A 6.6 kg battery, 254 mm long, 170 wide and 86 high with 4 mm rounded edges, is pushed sideways into a closed vehicle bay by someone who can't see its far end. The part asked for here guides the pack to its place and keeps it from shifting lengthwise in a knock of 3 g, or 194 N. It lies on a flat floor plate with M5 threads 18 mm either side of the pack's middle and 107 mm before and behind it; the feet of two hold-down straps share these screws. From the pack's centre there is room for 146 mm toward the opening, 120 mm beyond, and 133 mm to each end. 50 a year.

Guiding a box that slides in one direction takes two rails and a floor, and a single bent channel gives all three. I cut it from 2 mm aluminium sheet and bend up a 22 mm flange along each end of the pack. They stand 256 mm apart inside, 1 mm clear of the pack on each side. The bends have a 2 mm inner radius, less than the pack's 4 mm edges, so it lies flat.

The channel is 256 mm long and starts 53 mm before the pack's seat, so the fitter finds the rails early. If 194 N pushes at a flange's rim over the pack's 170 mm, the bend sees about 36 MPa. A window of 190 x 130 mm under the pack saves some 130 g and leaves a rim of 20 mm or more, of which the pack, with its rounded edges, lies on at least 16 mm. The four 5.5 mm holes take the straps' screws, so the tray needs none of its own.

The model, in CadQuery:

```python
"""Battery tray. A channel that guides the battery in from the left, which is -y.

The origin is the vehicle's middle, on top of the floor plate; the pack's centre lies at x = 0, y = -26.
"""

import cadquery as cq

SIDES = (1, -1)
CLEAR = {3: 3.4, 4: 4.5, 5: 5.5, 6: 6.6, 8: 9}  # ISO 273 medium
SHEET, BEND_R = 2, 2
BEND_OUT = SHEET + BEND_R
BATTERY_L = 254
BATTERY_W = 170
BATTERY_Y = -26
TRAY_L, TRAY_H, TRAY_MOUTH, TRAY_END = BATTERY_L + 2 + 2 * SHEET, 22, -164, 92
TRAY_WINDOW = (190, 130)
STRAP_SCREW_X = 18
STRAP_SCREW_Y = 22

STRAP_SCREWS = [(x * STRAP_SCREW_X, BATTERY_Y + y * (BATTERY_W / 2 + STRAP_SCREW_Y)) for y in SIDES for x in SIDES]  # right, then left

width, middle = TRAY_END - TRAY_MOUTH, (TRAY_END + TRAY_MOUTH) / 2

channel = (
    cq.Workplane("XY", origin=(0, middle, SHEET))
    .box(TRAY_L - 2 * SHEET, width, TRAY_H - SHEET, centered=(True, True, False))
    .edges("|Y and <Z")
    .fillet(BEND_R)
)
window = (
    cq.Workplane("XY", origin=(0, BATTERY_Y, 0))
    .rect(*TRAY_WINDOW)
    .extrude(SHEET)
    .edges("|Z")
    .fillet(10)
)
screw_holes = cq.Workplane("XY").pushPoints(STRAP_SCREWS).circle(CLEAR[5] / 2).extrude(SHEET)

tray = (
    cq.Workplane("XY", origin=(0, middle, 0))
    .box(TRAY_L, width, TRAY_H, centered=(True, True, False))
    .edges("|Y and <Z")
    .fillet(BEND_OUT)
    .cut(channel)
    .cut(window)
    .cut(screw_holes)
)

result = tray
```
